Each pole of a circuit breaker is opened and closed by a lever on a common rocking shaft. Please design that lever.

The shaft's axis is the datum. The shaft is 29.98 mm in diameter and has a 10 mm cross hole for a grooved pin, upright when the lever is level. The pole's rod moves up and down on a line 70 mm away. A sprung collar slides on it, with a neck 22 mm in diameter and 20.5 mm long under a flat flange 44 mm across. Open, the neck stands on a flat washer, also 44 mm across, that is fixed to the rod. The lever works between these two: it pushes the flange up to close and strikes the washer to open. When the contacts meet, the rod stops, and the collar rises another 4 mm off the washer.

The shaft rocks 6.5° to either side of level. Closed, the collar presses back with 2.4 kN; opening is a blow. Along the shaft, 60 mm are free, and the lever must centre on the rod. The contact faces slide a little under load and must last thousands of operations. 1,800 a year.

The collar has to be pushed evenly, or its rod would tilt. So the lever ends in a fork that reaches past the neck on both sides. The slot is 23 mm wide for the 22 mm neck, and leaves two tines of 8.5 mm in a lever 40 mm wide.

The tips are round, 20 mm across, in a gap of 20.5 mm when open. As the lever rocks they slide on the flange by about 2.3 mm a stroke, and its angle takes nothing from the play. That is 0.5 mm open and 4.5 mm closed, where the collar has left the washer; the lever crosses these 4.5 mm before it strikes. Their centre is 70.5 mm out, which puts it exactly on the rod's line at both ends of the swing.

A 46 mm hub is bored to 30.04 mm and cross drilled for the pin. From it the arm tapers to 14 mm behind the tips. There 2.4 kN at 25 mm bend 40 × 14 mm of steel with about 46 MPa.

C45 is milled from bar, with 10 mm radii in the inside corners for the cutter. It also takes induction hardening, which the tips get against wear.

The part in build123d (millimetres):

```python
"""Pole fork. Its round tips lift the spring collar to close, and strike the rod's washer to open.
The shaft's axis is z, the arm points along +x, and up is +y."""

from math import asin, atan, atan2, cos, degrees, dist, radians, sin
from build123d import *

POLE_Y = 395
GAP, WIPE = 12, 4
COLLAR_NECK = (22, 20.5)
FORK_TIP = 10
MAIN_SHAFT = (325, 116)
HUB_D = 46
HUB_BORE = 30.04
FORK_SLOT = (COLLAR_NECK[0] + 1, 67)


def polar(radius, angle, centre=(0, 0)):
    return (centre[0] + radius * cos(radians(angle)), centre[1] + radius * sin(radians(angle)))


def heading(start, end):
    return degrees(atan2(end[1] - start[1], end[0] - start[0]))


def both(size):
    return (-size, size)


FORK_L = POLE_Y - MAIN_SHAFT[0]
MAIN_SWING = 2 * degrees(atan((GAP + WIPE) / 2 / FORK_L))
CUT = Mode.SUBTRACT
WAYS = {"+x": (1, 0, 0), "-x": (-1, 0, 0), "+y": (0, 1, 0), "-y": (0, -1, 0), "+z": (0, 0, 1), "-z": (0, 0, -1)}
CUTTER_R = 10


def across(axis, at):
    """The sketch plane square to an axis. Its two coordinates are the other axes, in the order x, y, z."""
    return {"x": Plane.YZ.offset(at), "y": Plane.XZ.offset(-at), "z": Plane.XY.offset(at)}[axis]


def outline(*corners):
    """A face through corners (u, v), or (u, v, radius) where they are rounded."""
    with BuildSketch() as face:
        with BuildLine():
            Polyline(*[corner[:2] for corner in corners], close=True)
        make_face()
        for u, v, radius in (corner for corner in corners if len(corner) == 3 and corner[2]):
            fillet(face.vertices().sort_by_distance((u, v, 0))[0], radius)
    return face.sketch


def rect(us, vs, radius=0):
    return outline((us[0], vs[0], radius), (us[1], vs[0], radius), (us[1], vs[1], radius), (us[0], vs[1], radius))


def discs(diameter, *centres):
    with BuildSketch() as face:
        with Locations(*(centres or [(0, 0)])):
            Circle(diameter / 2)
    return face.sketch


def slot(width, start, end):
    with BuildSketch() as face:
        with Locations(((start[0] + end[0]) / 2, (start[1] + end[1]) / 2)):
            SlotCenterToCenter(dist(start, end), width, rotation=heading(start, end))
    return face.sketch


def lever(hub, tip, length, angle=0):
    """A tapered arm from a hub of that radius at the origin to a round tip."""
    end, flank = polar(length, angle), 90 - degrees(asin((hub - tip) / length))
    with BuildSketch() as face:
        with BuildLine():
            heel = ThreePointArc(polar(hub, angle + flank), polar(hub, angle + 180), polar(hub, angle - flank))
            nose = ThreePointArc(polar(tip, angle - flank, end), polar(tip, angle, end), polar(tip, angle + flank, end))
            Line(heel @ 1, nose @ 0)
            Line(nose @ 1, heel @ 0)
        make_face()
    return face.sketch


def blended(*sketches):
    """Their union, with the inside corners that an end mill leaves."""
    with BuildSketch() as face:
        add(sketches)
        offset(amount=CUTTER_R)
        offset(amount=-CUTTER_R)
    return face.sketch


def prism(sketch, axis, start, end, mode=Mode.ADD):
    """Extrudes a sketch along an axis, from start to end."""
    extrude(across(axis, min(start, end)) * sketch, amount=abs(end - start), dir=WAYS["+" + axis], mode=mode)


def cross_hole(diameter, z, reach=40):
    """For a pin along y through a hub or shaft on z."""
    prism(discs(diameter, (0, z)), "y", -reach, reach, CUT)


def pinned_hub(pin_d, z=0):
    Hole(HUB_BORE / 2)
    cross_hole(pin_d, z)


reach, width = FORK_L / cos(radians(MAIN_SWING / 2)), both(20)
with BuildPart() as fork:
    prism(blended(lever(HUB_D / 2, 7, reach - 26), rect((0, reach), both(7)), discs(2 * FORK_TIP, (reach, 0))), "z", *width)
    prism(slot(FORK_SLOT[0], (FORK_SLOT[1], 0), (2 * reach, 0)), "y", *both(25), CUT)
    pinned_hub(10)

result = fork.part
```
